- Keeps fingers off terminals and leads that stay live at 240 V with the switch off and the box open. They should remain visible.
- Origin: back wall, centreline, at the end of the switch housing; x away from the switch, z toward the cover.
- Switch housing: 124.4 wide, top at z 101.5. Fixing bosses 12.4 square at x -19, y ±66, flush with its top, under 11 mm washers.
- Bare live parts: x 0 to 50, up to z 88. Also bolt ends at x -11, up to z 94.2, in three pockets that are open at the housing's top: x -37 to -3, y within 58.4 of the centreline.
- Insulating block on the wall: 4 thick, x 2 to 48, y ±63.5, but from x 14 on it reaches y 78.5. A wall on it, up to z 32, closes the space under the switch at x 4, y ±62.5. The block's screw heads, 9.5 across, reach z 8.9 at (31, -56.5) and (31, 71.5).
- Screw head: 4.9 high, 9.5 across, at (66, -62).
- Box end: x 97. Its latch reaches in to x 82 at z 76, within 32 of the centreline.
- Cover's inner face: z 118.8.
- 2,000 a year.

The switch and the block's wall already close one end, so a hood with a top and two skirts is enough. It is 1.5 mm clear polycarbonate, so the terminals can be seen, in a flame-retardant V0 grade. The blank is cut flat and bent hot, with 1.5 mm inside radii.

The top lies on the switch housing and overlaps it by almost 44, so that it also covers the pockets with the live bolt ends. There it narrows to 119, which leaves 1 mm to the washer on each fixing boss. The skirts are 131 apart outside and overlap the housing's sides by 11, with only about 2 of gap.

Beyond the feet, the skirts stop 5.5 above the back wall. That clears the 4 mm block and the 4.9 mm screw head, yet a 12 mm finger can't enter.

The hood ends at x 89, and that end is open because the latch reaches 7 into it.

Two feet, 22 long, turn outward on the back wall and take one M5 screw each. The shield can thus come off without loosening the switch.

CAD program (CadQuery, mm):

```python
"""Line shield. A hood over the unfused side. Its skirts lie close to the switch and to the ends of the block's wall.

Origin: underside of the top, on the centreline. The end of the switch housing is at x 119, the back wall at z -101.5.
"""

import cadquery as cq

SHEET, SHEET_R = 1.5, 1.5  # thickness and inside bend radius; the box's back wall is as thick
M5_HOLE = 5.5
STANDOFF_L = 22
SEAT_WASHER_T = 1
SHELL_H = 40
BOSS_D = 11
BOSS_Y = 66
HUB_Z = STANDOFF_L - SHEET + SEAT_WASHER_T + SHELL_H
SHIELD_X, SHIELD_W, SKIRT_GAP = (76, 208), 131, 5.5
FOOT_X, FOOT_Y, FOOT_L = 119, 74, 22  # the shield's own feet


def both_sides(half):
    """The points of a symmetric section, from those of its right half."""
    return [(-x, y) for x, y in reversed(half)] + half


def span(x0, x1, y0, y1):
    """The corners of a rectangle."""
    return [(x0, y0), (x1, y0), (x1, y1), (x0, y1)]


SHIELD_FEET = [(FOOT_X, -FOOT_Y), (FOOT_X, FOOT_Y)]

side, (start, end), depth = SHIELD_W / 2, SHIELD_X, HUB_Z + SHELL_H
skirt, tongue = FOOT_X - FOOT_L / 2, BOSS_Y - BOSS_D / 2 - 1

section = both_sides([
    (side - SHEET, 0),
    (side - SHEET, -depth),
    (FOOT_Y + 7, -depth),
    (FOOT_Y + 7, SHEET - depth),
    (side, SHEET - depth),
    (side, SHEET),
])


def is_bend(edge):
    """Whether an edge lies at a bend, not at the free end of a foot."""
    return abs(edge.Center().y) < FOOT_Y


def is_outside(edge):
    """Whether an edge lies on the top or the bottom of the hood."""
    return abs(edge.Center().z + (depth - SHEET) / 2) > depth / 2


shield = cq.Workplane("YZ").workplane(offset=skirt).polyline(section).close().extrude(end - skirt)
shield = shield.edges("|X").filter(lambda e: is_bend(e) and not is_outside(e)).fillet(SHEET_R)
shield = shield.edges("|X").filter(lambda e: is_bend(e) and is_outside(e)).fillet(SHEET_R + SHEET)

gap = (
    cq.Workplane("XY", origin=(0, 0, -depth))
    .polyline(span(skirt + FOOT_L, end, -SHIELD_W, SHIELD_W))
    .close()
    .extrude(SKIRT_GAP)
)
holes = (
    cq.Workplane("XY", origin=(0, 0, -depth))
    .pushPoints(SHIELD_FEET)
    .circle(M5_HOLE / 2)
    .extrude(SHEET)
)
top = (
    cq.Workplane("XY")
    .polyline(span(start, end, -tongue, tongue))
    .close()
    .extrude(SHEET)
    .edges("|Z")
    .fillet(3)
)

result = shield.cut(gap).cut(holes).union(top)
```
